This is the fixed crosshead of a small screw clamp, one per instrument, 200 a year. From the screw's axis, four 12 mm posts with M6 threads meet its underside at (±120, ±52). A pair of 26 mm angular-contact bearings, 16 mm high together, enters from below and pushes up with 1930 N when the drive stalls; a plate with M4 screws at (±14, ±14) keeps them in. On top stand four M4 motor spacers at (±19, ±28) and a cable clip with an M4 screw at (76, 20). A switch plate hangs on the rear edge with M4 at x 63 and 93, and a sheet tray on the front edge with M4 at x ±80. Twelve air tubes rise from the platen within x ±28 to ±58, y ±35, and a key must reach screws there at (±55, ±33).

The bridge is a beam between the posts, milled from 6061-T6 plate, 269 × 140 × 20 mm. Two windows of 36 × 76 mm let the tubes and the key through and leave 64 mm of section. At their inner edge, 26 mm from the axis, the stall force gives 965 N × 94 mm / 4267 mm³ = 21 MPa, far below yield. The thickness serves stiffness: it bends by only some 0.15 mm.

The bearing seat is 16 mm deep from below and leaves a 4 mm shoulder round a 21 mm hole. The clamping force goes into that shoulder, not into screws: 1930 N over π × 26 × 4 mm² shears it with 6 MPa.

The posts enter seats 2 mm deep. These and the bearing seat are bored in one clamping, so the screw runs parallel to the posts. The 20 mm edges have ample room for M4 threads. The part is anodised.

The model, in CadQuery:

```python
"""Bridge."""

import cadquery as cq

POSTS = [(x, y) for x in (-120, 120) for y in (-52, 52)]
POST_D = 12
POST_SEAT = 2
BRIDGE = (269, 140, 20)
BRIDGE_WINDOW = (44, 36, 76)
BEARING = (26, 8)
BEARING_SHOULDER = 21
RETAINER_PITCH = 28
STANDOFFS = [(x, y) for x in (-19, 19) for y in (-28, 28)]
FLAG_X = 78
SWITCH_PLATE_SCREW = 15
CLIP_EAR = 8
BRIDGE_CLIP, BRIDGE_CLIP_D = (66, 20), 4  # holds the clamp motor's cable
LEAD_TRAY_SCREW = 80
PITCH = {2: 0.4, 3: 0.5, 4: 0.7, 5: 0.8, 6: 1, 8: 1}  # M8 is fine
CLEAR = {2: 2.4, 3: 3.4, 4: 4.5, 5: 5.5, 6: 6.6}

BRIDGE_CLIP_SCREW = (BRIDGE_CLIP[0] + BRIDGE_CLIP_D / 2 + CLIP_EAR, BRIDGE_CLIP[1])

top = BRIDGE[2]
BELOW = cq.Plane((0, 0, 0), (1, 0, 0), (0, 0, -1))
ABOVE = cq.Plane((0, 0, top), (1, 0, 0), (0, 0, 1))
FRONT = cq.Plane((0, -BRIDGE[1] / 2, top / 2), (1, 0, 0), (0, -1, 0))
REAR = cq.Plane((0, BRIDGE[1] / 2, top / 2), (1, 0, 0), (0, 1, 0))


def bore(body, plane, points, d, depth):
    return body.copyWorkplane(cq.Workplane(plane)).pushPoints(points).hole(d, depth)


def tapped(body, plane, points, size, depth):
    """A blind thread, drilled three pitches deeper."""
    body = bore(body, plane, points, size, depth)
    return bore(body, plane, points, size - PITCH[size], depth + 3 * PITCH[size])


def seat(body, plane, points, d, depth, lead=0.5):
    """A reamed or bored seat with its lead-in."""
    cone = cq.Solid.makeCone(d / 2 + lead, d / 2, lead, cq.Vector(0, 0, 0), cq.Vector(0, 0, -1))
    return (
        bore(body, plane, points, d, depth)
        .copyWorkplane(cq.Workplane(plane))
        .pushPoints(points)
        .cutEach(lambda loc: cone.moved(loc), True)
    )


windows = (
    cq.Workplane("XY")
    .pushPoints([(-BRIDGE_WINDOW[0], 0), (BRIDGE_WINDOW[0], 0)])
    .rect(*BRIDGE_WINDOW[1:])
    .extrude(top)
    .edges("|Z")
    .fillet(7)
)
bridge = (
    cq.Workplane("XY")
    .rect(*BRIDGE[:2])
    .extrude(top)
    .edges("|Z")
    .fillet(10)
    .cut(windows)
)
bridge = bore(bridge, BELOW, [(0, 0)], BEARING_SHOULDER, top)
bridge = seat(bridge, BELOW, [(0, 0)], BEARING[0], 2 * BEARING[1])
bridge = seat(bridge, BELOW, POSTS, POST_D, POST_SEAT)
bridge = bore(bridge, BELOW, POSTS, CLEAR[6], top)

retainer_screws = [(x * RETAINER_PITCH / 2, y * RETAINER_PITCH / 2) for x in (-1, 1) for y in (-1, 1)]
bridge = tapped(bridge, BELOW, retainer_screws, 4, 10)
bridge = tapped(bridge, ABOVE, [*STANDOFFS, BRIDGE_CLIP_SCREW], 4, 10)
bridge = tapped(bridge, REAR, [(FLAG_X + s * SWITCH_PLATE_SCREW, 0) for s in (-1, 1)], 4, 10)
bridge = tapped(bridge, FRONT, [(s * LEAD_TRAY_SCREW, 0) for s in (-1, 1)], 4, 10)

result = bridge
```
